This closes the rear of a servo motor and carries the rear bearing's holder; 4,000 a year. Heights start at the stator's face, a 173 mm octagon; angles start at one flat, with power at 90°. At 86 mm radius, four 6 mm dowels enter 8 mm from 67.5°, and four M8 bolts with 15 mm washers seat at 65 mm from 22.5°. Coil ends fill 76 mm radius to 37 mm height. At 88 mm the holder needs a 120 mm register, wide enough for a guide for the 116 mm rotor, and four M6 at 67.5 mm radius from 45°; it brings 1.3 kN. A cap takes M5 screws above the dowels. The power connector (41 mm flange, M3 at 31.8 mm pitch) sits 98 mm above the axis at 67 mm height. A future connector (M3 at 28.5 mm) sits at 135°, 64 mm height. An earth lead and a sensor lead also need places. Coolant splashes it.

Two connector pads, bolt notches and inner bosses would be slow to machine from solid. At 4,000 a year a steel die for A356 pays, and 1.3 kN is light for aluminium.

The die parts at 65 mm, where the bolt heads seat. Behind it, notches 16 mm wide at the floor admit the 15 mm washers. Walls grow with the draft from about 3.4 mm at the stator to 5.7 mm at the parting. Inside, lobes thicken the corners round bolts and dowels, and bosses under the 5 mm web give the M6 threads depth.

Both faces and the 120 mm opening are turned, so the holder sits true. The power pad is cored through. The future connector's pad has a blind 29 mm recess, so it stays sealed until needed. One inner boss is faced bare for the earth screw, and an 8 mm hole in the web passes the sensor lead.

The part in FreeCAD (millimetres):

```python
"""Rear bracket."""

import FreeCAD as App
import Part
from FreeCAD import Vector
from math import atan2, cos, degrees, radians, sin, sqrt, tan

FLANGE = 174
BODY_CORNER = 5
REAR_L = 88
TIE_R, TIE_ANGLE, ROD_ANGLE = 86, 22.5, 67.5  # tie bolts and dowels, which are the ends of rods through the stator, take turns in the eight corners
TIE_HOLE = 9
LEAD_IN = 0.5
ROD_END_D = 6
ROD_END_L = 8
DOWEL_MOUTH = 0.3
REAR_PARTING, DIE_DRAFT, CORE_DRAFT, REAR_STOCK = 65, 0.6, 1.5, 1.5  # the flats lean a little from the parting
REAR_ROOM_AF, REAR_WEB, REAR_OPENING, TIE_LOBE_R, ROD_LOBE_R, NOTCH_WALL = 166, 5, 120, 7.5, 6, 3.5
NOTCH_W, NOTCH_EDGE = 16, 2  # at the floor; the draft opens it to 17
POWER_AT, POWER_PAD, POWER_PAD_TOP, POWER_HOLE = 67, 42, 98, 33
SPARE_AT, SPARE_ANGLE, SPARE_PAD, SPARE_TOP, SPARE_RECESS_D, SPARE_RECESS, SPARE_PITCH = 64, 135, 36, 98, 29, 12, 28.5
PAD_CORNER, PAD_DRAFT, PAD_BLEND, PAD_THREAD, SPARE_MOUTH = 2, 1.5, 1.5, 8, 0.6
HOLDER_SCREW_R, HOLDER_SCREW_ANGLE, HOLDER_THREAD, BOSS_D, BOSS_L = 67.5, 45, 11, 12, 17
EARTH_R, EARTH_ANGLE, EARTH_BOSS_D, EARTH_BOSS_L, EARTH_THREAD = 68, 330, 11, 19, 9
EARTH_FACE = (EARTH_R - EARTH_BOSS_D / 2, EARTH_R + EARTH_BOSS_D / 2)  # the boss is faced between these radii, and kept free of paint
GROMMET_R, GROMMET_D = 68.5, 8
CAP_THREAD = 11
TAP_RUN_OUT = 3  # drilled below each blind thread
POWER_PITCH = 31.8  # shell 22


def polar(r, angle):
    return r * cos(radians(angle)), r * sin(radians(angle))


def round_about(r, first, count=4):
    return [polar(r, first + 360 * k / count) for k in range(count)]


def square(pitch):
    return [(sx * pitch / 2, sy * pitch / 2) for sx, sy in ((1, 1), (-1, 1), (-1, -1), (1, -1))]


def slope(length, angle):
    return length * tan(radians(angle))


def pos(x, y, z=0):
    return App.Placement(Vector(x, y, z), App.Rotation())


def loop(stops):
    """A closed wire; each stop is a sharp corner or the three points of an arc, with lines between."""
    edges = []
    for last, stop in zip(stops[-1:] + stops[:-1], stops):
        if last[-1].distanceToPoint(stop[0]) > 1e-6:
            edges.append(Part.LineSegment(last[-1], stop[0]).toShape())
        if len(stop) == 3:
            edges.append(Part.Arc(*stop).toShape())
    return Part.Wire(edges)


def outline(points, plane=App.Placement()):
    """A polygon; a third number at a corner is its radius."""
    corners = [plane.multVec(Vector(p[0], p[1], 0)) for p in points]
    stops = []
    for i, p in enumerate(points):
        corner = corners[i]
        if len(p) == 3:
            r = p[2]
            before = (corners[i - 1] - corner).normalize()
            after = (corners[(i + 1) % len(corners)] - corner).normalize()
            half = before.getAngle(after) / 2
            middle = (before + after).normalize() * (r / sin(half) - r)
            stops.append([corner + before * (r / tan(half)), corner + middle, corner + after * (r / tan(half))])
        else:
            stops.append([corner])
    return Part.Face(loop(stops))


def turned(points):
    """(radius, z) corners, revolved about Z."""
    plane = App.Placement(Vector(0, 0, 0), App.Rotation(Vector(1, 0, 0), 90))
    return outline(points, plane).revolve(Vector(0, 0, 0), Vector(0, 0, 1), 360)


def eight_sided(at_ties, at_rods, z):
    """Eight flats joined by arcs: (x, y, radius, from, to), as seen with their corner on +X."""
    stops = []
    for k in range(4):
        for angle, arcs in ((TIE_ANGLE + 90 * k, at_ties), (ROD_ANGLE + 90 * k, at_rods)):
            for x, y, r, start, end in arcs:
                centre = Vector(*polar(x, angle), z) + Vector(*polar(y, angle + 90), 0)
                stops.append([centre + Vector(*polar(r, angle + a), 0) for a in (start, (start + end) / 2, end)])
    return loop(stops)


def rounded(across_flats, corner):
    return [((across_flats / 2 - corner) / cos(radians(22.5)), 0, corner, -22.5, 22.5)]


def hollow(x, y, blend, turn, r):
    """A hollow round a bolt or rod, with a blend to the flat on each side."""
    return [(x, y, blend, -22.5, turn), (TIE_R, 0, r, 180 + turn, 180 - turn), (x, -y, blend, -turn, 22.5)]


def scallop(across_flats, r, blend):
    out = across_flats / 2 - blend
    bolt_out, bolt_along = polar(TIE_R, 22.5)
    along = bolt_along - sqrt((r + blend) ** 2 - (bolt_out - out) ** 2)
    turn = degrees(atan2(bolt_along - along, bolt_out - out)) - 22.5
    (x0, y0), (x1, y1) = polar(out, -22.5), polar(along, 67.5)
    return hollow(x0 + x1, y0 + y1, blend, turn, r)


def octagon(across_flats, corner, z=0):
    return eight_sided(rounded(across_flats, corner), rounded(across_flats, corner), z)


def scalloped(across_flats, at_ties, at_rods, blend, z=0):
    """An octagon with a hollow round each corner's bolt or rod."""
    return eight_sided(scallop(across_flats, at_ties, blend), scallop(across_flats, at_rods, blend), z)


def notched(across_flats, corner, width, edge, z=0):
    """An octagon with a notch, open outward, at each tie bolt."""
    y = -width / 2 - edge
    x = (across_flats / 2 - edge + y * sin(radians(22.5))) / cos(radians(22.5))
    return eight_sided(hollow(x, y, edge, 90, width / 2), rounded(across_flats, corner), z)


def radial_plane(angle, r, z):
    """Faces outward at that angle; its y runs along the motor."""
    return App.Placement(Vector(*polar(r, angle), z), App.Rotation(Vector(0, 0, 1), angle + 90) * App.Rotation(Vector(1, 0, 0), 90))


def blind_hole(d, depth, drill=None, mouth=0.0):
    """A hole down from z = 0 with a countersunk mouth; the drill runs on below it and leaves its point."""
    drill = drill or d
    end = depth + TAP_RUN_OUT
    top = [(d / 2 + mouth, 0), (d / 2, -mouth)] if mouth else [(d / 2, 0)]
    step = [(d / 2, -depth), (drill / 2, -depth)] if drill < d else []
    return turned([(0, 0), *top, *step, (drill / 2, -end), (0, -end - slope(drill / 2, 31))])


def cone(d, length, draft):
    """A core pin or boss that narrows along +Z from z = 0."""
    return Part.makeCone(d / 2, d / 2 - slope(length, draft), length)


FLIP = App.Placement(Vector(0, 0, 0), App.Rotation(Vector(1, 0, 0), 180))
TAP_DRILL = {3: 2.5, 4: 3.3, 5: 4.2, 6: 5}
POWER_PLANE = radial_plane(90, POWER_PAD_TOP, POWER_AT)
SPARE_PLANE = radial_plane(SPARE_ANGLE, SPARE_TOP, SPARE_AT)
WEB_AT = REAR_L - REAR_WEB


def pad_outline(size, centre, rear):
    """A pad seen from above, drafted both ways from the parting; y is measured from its centre."""
    half, widest = size / 2, REAR_PARTING - centre
    side = [(half - slope(half + widest, PAD_DRAFT), -half, PAD_CORNER), (half, widest, 40), (half - slope(rear - widest, PAD_DRAFT), rear, PAD_CORNER)]
    return side + [(-p[0], *p[1:]) for p in side[::-1]]


POWER_PAD_OUTLINE = pad_outline(POWER_PAD, POWER_AT, POWER_PAD / 2 + 2 * PAD_CORNER + REAR_STOCK)
SPARE_PAD_OUTLINE = pad_outline(SPARE_PAD, SPARE_AT, SPARE_PAD / 2)


def rear_room():
    """The inside, which the die's core forms: an octagon less the bolt lobes and the bosses on the web."""
    lean = slope(WEB_AT + REAR_STOCK, CORE_DRAFT)
    room = Part.makeLoft([scalloped(REAR_ROOM_AF, TIE_LOBE_R, ROD_LOBE_R, 3.5, -REAR_STOCK),
                          scalloped(REAR_ROOM_AF - 2 * lean, TIE_LOBE_R + lean, ROD_LOBE_R + lean, 3.5 - lean, WEB_AT)], True, True)
    room = room.makeFillet(1.5, [e for e in room.Edges if e.CenterOfMass.z > WEB_AT - 0.01])
    bosses = []
    for spots, d, length in ((round_about(TIE_R, TIE_ANGLE), NOTCH_W + 2 * NOTCH_WALL + 1, REAR_L - REAR_PARTING + NOTCH_WALL),
                             (round_about(HOLDER_SCREW_R, HOLDER_SCREW_ANGLE), BOSS_D, BOSS_L), ([polar(EARTH_R, EARTH_ANGLE)], EARTH_BOSS_D, EARTH_BOSS_L + REAR_STOCK)):
        boss = cone(d, length - REAR_WEB, 2.5)
        bosses += [boss.transformed((pos(x, y, WEB_AT) * FLIP).toMatrix()) for x, y in spots]
    return room.cut(bosses).removeSplitter()


def rear_outside():
    """The solid outer body with its two connector pads and the notches for the tie bolts' heads."""
    lean = slope(REAR_PARTING + REAR_STOCK, DIE_DRAFT)
    front = Part.makeLoft([octagon(FLANGE - 2 * lean, BODY_CORNER - lean, -REAR_STOCK), octagon(FLANGE, BODY_CORNER, REAR_PARTING)], True, True)
    length = REAR_L - REAR_PARTING + 10
    lean = slope(length, 2 * DIE_DRAFT)
    rear = Part.makeLoft([notched(FLANGE, BODY_CORNER, NOTCH_W, NOTCH_EDGE, REAR_PARTING),
                          notched(FLANGE - 2 * lean, BODY_CORNER - lean, NOTCH_W + 2 * lean, NOTCH_EDGE - lean, REAR_PARTING + length)], True, True)
    body = front.fuse(rear).removeSplitter()
    for pad, size, top, plane in ((POWER_PAD_OUTLINE, POWER_PAD, POWER_PAD_TOP, POWER_PLANE), (SPARE_PAD_OUTLINE, SPARE_PAD, SPARE_TOP, SPARE_PLANE)):
        body = body.fuse(outline(pad, plane).extrude(plane.Rotation.multVec(Vector(0, 0, -16)))).removeSplitter()
        # the seam between the pad and the flat
        seam = []
        for edge in body.Edges:
            p = plane.inverse().multVec(edge.CenterOfMass)
            if abs(p.x) < size / 2 and abs(p.y) < 28 and abs(p.z + top - FLANGE / 2) < 1:
                seam.append(edge)
        body = body.makeFillet(PAD_BLEND, seam)
    return body


def rear_cores():
    """The power connector's hole, and the blind recess where the future connector would sit."""
    r = SPARE_RECESS_D / 2
    recess = turned([(0, 0), (r, 0), (r - slope(SPARE_RECESS, 2), -SPARE_RECESS, PAD_BLEND), (0, -SPARE_RECESS)])
    return [cone(POWER_HOLE + 1, 22, 2).transformed((POWER_PLANE * FLIP).toMatrix()), recess.transformed(SPARE_PLANE.toMatrix())]


def rear_casting():
    part = rear_outside().cut(rear_room())
    for core in rear_cores():
        part = part.cut(core)
    return part.removeSplitter()


bore, c = REAR_OPENING / 2, LEAD_IN
part = rear_casting()
# turned: the earth boss, both faces and the opening, which is wider than the rotor
(r0, r1), earth = EARTH_FACE, REAR_L - EARTH_BOSS_L
part = part.cut(turned([(r0, 0), (r1, 0), (r1, earth), (r0, earth)]))
part = part.common(turned([(bore, 0), (FLANGE, 0), (FLANGE, REAR_L), (bore + c, REAR_L), (bore, REAR_L - c)]))
part = part.removeSplitter()

cuts = [Part.makeCylinder(TIE_HOLE / 2, 2 * REAR_L, Vector(x, y, -REAR_L)) for x, y in round_about(TIE_R, TIE_ANGLE)]
cuts.append(Part.makeCylinder(GROMMET_D / 2, 2 * REAR_WEB, Vector(GROMMET_R, 0, REAR_L - 2 * REAR_WEB)))
holes = [(blind_hole(ROD_END_D, ROD_END_L, mouth=DOWEL_MOUTH), [pos(*p) * FLIP for p in round_about(TIE_R, ROD_ANGLE)]),
         (blind_hole(5, CAP_THREAD, TAP_DRILL[5]), [pos(*p, REAR_L) for p in round_about(TIE_R, ROD_ANGLE)]),
         (blind_hole(6, HOLDER_THREAD, TAP_DRILL[6]), [pos(*p, REAR_L) for p in round_about(HOLDER_SCREW_R, HOLDER_SCREW_ANGLE)]),
         (blind_hole(4, EARTH_THREAD, TAP_DRILL[4]), [pos(*polar(EARTH_R, EARTH_ANGLE), REAR_L - EARTH_BOSS_L) * FLIP]),
         (blind_hole(3, PAD_THREAD, TAP_DRILL[3]), [POWER_PLANE * pos(*p) for p in square(POWER_PITCH)]),
         (blind_hole(3, PAD_THREAD, TAP_DRILL[3], SPARE_MOUTH), [SPARE_PLANE * pos(*p) for p in square(SPARE_PITCH)])]
for hole, places in holes:
    cuts += [hole.transformed(place.toMatrix()) for place in places]

result = part.cut(cuts).removeSplitter()
Part.show(result)
```
